This is the middle body of a servo motor, 10,000 a year. It holds the stator and joins two end shields whose joint faces are 157 mm apart; the rear shield is 115 mm square with R18 corners. Measured from the front joint face, the stator stack (105 mm diameter, 90 mm long) starts at 33.5 mm and enters from the rear. The shields' spigots, 7 mm long with O-rings, measure 102.92 mm in front and 105.92 mm at the rear. Four M5 tie rods run through on a 95 mm square, each up to 0.125 mm out of place. A 3 × 8 mm dowel at each end sits 58.5 mm from the axis, toward the lower left rod as seen from the rear. An M5 × 6 set screw from below clocks the stack at its middle, and two 2 × 5 mm rivets hold a rating plate on the left side, again seen from the rear, 23.5 mm above the axis, at 7.5 and 69.5 mm. The body must carry 18 Nm and the stator's heat, up to 120 °C.

The section is the same from end to end, so I extrude it in 6063-T6, saw it and bore it out to three diameters. The stator seat is 104.8 mm, which is 0.2 mm tight. At 200 °C the housing has grown about 0.44 mm and drops over the stack with 0.24 mm to spare. The front register, bored to 103 mm, leaves a 0.9 mm shoulder that stops the stack at 33.5 mm. The rear register is 106 mm, so the stack passes it.

Eight channels beside the rods take out metal and leave 3.1 mm behind the stator seat. A 7 mm web ties each rod boss to the ring.

The rod holes are 6 mm and stay as extruded, since drilling 157 mm deep would be slow. They may lie 0.3 mm out, and the rods 0.125 mm; the hole gives 0.5 mm a side. The dowel holes are 3 mm, tight on their pins, and 5 mm deep.

The model, in CadQuery:

```python
"""Housing.

Z runs rearward from the front joint face, and Y is up. HOUSING_AT, STATOR_AT and RATING_AT count from the motor's mounting face, 47 mm in front of that.
"""

from math import cos, radians, sin, sqrt
import cadquery as cq

SIDE, CORNER_R = 115, 18
HOUSING_AT = 47
HOUSING_L = 157
POINT = 0.3  # length of a 118 degree drill point, per mm of diameter
TIE_SQUARE = 95
DOWEL_D = 3
DOWEL_R = 58.5
DOWEL_ANGLE = 225
DOWEL_HOLE = 5
REGISTER_L = 7
FRONT_REGISTER_D = 103
REAR_REGISTER_D = 106
PROFILE_BORE, PROFILE_WALL, PROFILE_WEB, PROFILE_ROD_BOSS, PROFILE_FILLET = 102, 3, 7, 10.5, 1.6
PROFILE_ROD_HOLE = 6  # left as extruded, so wider than a drilled clearance hole
STATOR_D, SHEET, SHEETS = 105, 0.5, 180
SHRINK = 0.2
STACK_L = SHEETS * SHEET
STATOR_AT = HOUSING_AT + (HOUSING_L - STACK_L) / 2
STATOR_SCREW_D, STATOR_SCREW_L = 5, 6  # from below, into a groove of the stack, which it clocks
RATING_AT = 85.5
RATING_Y = 23.5
RIVET_SPAN = 62
RIVET_D = 2
RIVET_HOLE = 5


def polar(r, angle):
    return r * cos(radians(angle)), r * sin(radians(angle))


def half_section(*corners):
    """A profile (radius, z), revolved about Z."""
    return cq.Workplane("XZ").polyline(corners).close().revolve(360, (0, 0), (0, 1))


def drilled(d, depth):
    """The room of a blind hole that runs down from z = 0."""
    return half_section((0, 0), (d / 2, 0), (d / 2, -depth), (0, -depth - POINT * d))


def diagonal(along, beside):
    """A point along the web's centre line and beside it, on the +X side."""
    return cq.Vector((along + beside) / sqrt(2), (along - beside) / sqrt(2), 0)


def toward(centre, point, r):
    """The point at radius r from centre, in the direction of point."""
    return centre + (point - centre).normalized() * r


def housing_channel():
    """One of the eight channels beside the tie rods."""
    f = PROFILE_FILLET
    wall, wall_r = SIDE / 2 - PROFILE_WALL, CORNER_R - PROFILE_WALL
    ring, web, boss = STATOR_D / 2 + PROFILE_WALL, PROFILE_WEB / 2, PROFILE_ROD_BOSS / 2
    axis = cq.Vector(0, 0, 0)
    corner = cq.Vector(wall - wall_r, wall - wall_r, 0)
    rod = cq.Vector(TIE_SQUARE / 2, TIE_SQUARE / 2, 0)

    # centres of the fillets
    span = (rod - corner).Length
    reach = ((wall_r - f) ** 2 - (boss + f) ** 2 + span**2) / (2 * span)
    wall_ring = cq.Vector(wall - f, sqrt((ring + f) ** 2 - (wall - f) ** 2), 0)
    wall_boss = diagonal(corner.Length + reach, sqrt((wall_r - f) ** 2 - reach**2))
    web_boss = diagonal(rod.Length - sqrt((boss + f) ** 2 - (web + f) ** 2), web + f)
    web_along = sqrt((ring + f) ** 2 - (web + f) ** 2)
    web_ring = diagonal(web_along, web + f)
    web_end = diagonal(web_along, web)

    return (
        cq.Workplane("XY")
        .moveTo(wall, wall_ring.y)
        .lineTo(wall, corner.y)
        .tangentArcPoint(toward(corner, wall_boss, wall_r), relative=False)
        .tangentArcPoint(toward(rod, wall_boss, boss), relative=False)
        .tangentArcPoint(toward(rod, web_boss, boss), relative=False)
        .tangentArcPoint(diagonal(rod.Length - sqrt((boss + f) ** 2 - (web + f) ** 2), web), relative=False)
        .lineTo(web_end.x, web_end.y)
        .tangentArcPoint(toward(axis, web_ring, ring), relative=False)
        .tangentArcPoint(toward(axis, wall_ring, ring), relative=False)
        .tangentArcPoint(cq.Vector(wall, wall_ring.y, 0), relative=False)
        .close()
        .extrude(HOUSING_L)
    )


def housing_profile():
    profile = (
        cq.Workplane("XY")
        .rect(SIDE, SIDE)
        .circle(PROFILE_BORE / 2)
        .extrude(HOUSING_L)
        .edges("|Z and (<X or >X)")
        .fillet(CORNER_R)
    )
    rods = (
        cq.Workplane("XY")
        .rarray(TIE_SQUARE, TIE_SQUARE, 2, 2)
        .circle(PROFILE_ROD_HOLE / 2)
        .extrude(HOUSING_L)
    )
    profile = profile.cut(rods)
    channel = housing_channel()
    for side in (channel, channel.mirror("XZ")):
        for angle in (0, 90, 180, 270):
            profile = profile.cut(side.rotate((0, 0, 0), (0, 0, 1), angle))
    return profile


def housing_bore():
    """Front register, stator seat and rear register, from the front end."""
    front, seat, rear = FRONT_REGISTER_D / 2, (STATOR_D - SHRINK) / 2, REAR_REGISTER_D / 2
    shoulder, step = STATOR_AT - HOUSING_AT, HOUSING_L - 2 * REGISTER_L
    return [(front + 0.7, 0), (front, 2), (front, shoulder), (seat, shoulder), (seat, step - 2), (rear, step),
            (rear, HOUSING_L - 2), (rear + 0.7, HOUSING_L)]


RIVETS_AT = [RATING_AT + way * RIVET_SPAN / 2 for way in (-1, 1)]

housing = housing_profile().cut(half_section((0, 0), *housing_bore(), (0, HOUSING_L)))

dowel = drilled(DOWEL_D, DOWEL_HOLE)
dowel_at = polar(DOWEL_R, DOWEL_ANGLE)
housing = housing.cut(dowel.rotate((0, 0, 0), (1, 0, 0), 180).translate((*dowel_at, 0)))
housing = housing.cut(dowel.translate((*dowel_at, HOUSING_L)))

rivet = drilled(RIVET_D, RIVET_HOLE).rotate((0, 0, 0), (0, 1, 0), -90)
for z in RIVETS_AT:
    housing = housing.cut(rivet.translate((-SIDE / 2, RATING_Y, z - HOUSING_AT)))

stator_screw = (
    cq.Workplane("XZ", origin=(0, -SIDE / 2, HOUSING_L / 2))
    .circle(STATOR_SCREW_D / 2)
    .extrude(-STATOR_SCREW_L)
)
housing = housing.cut(stator_screw)

result = housing
```
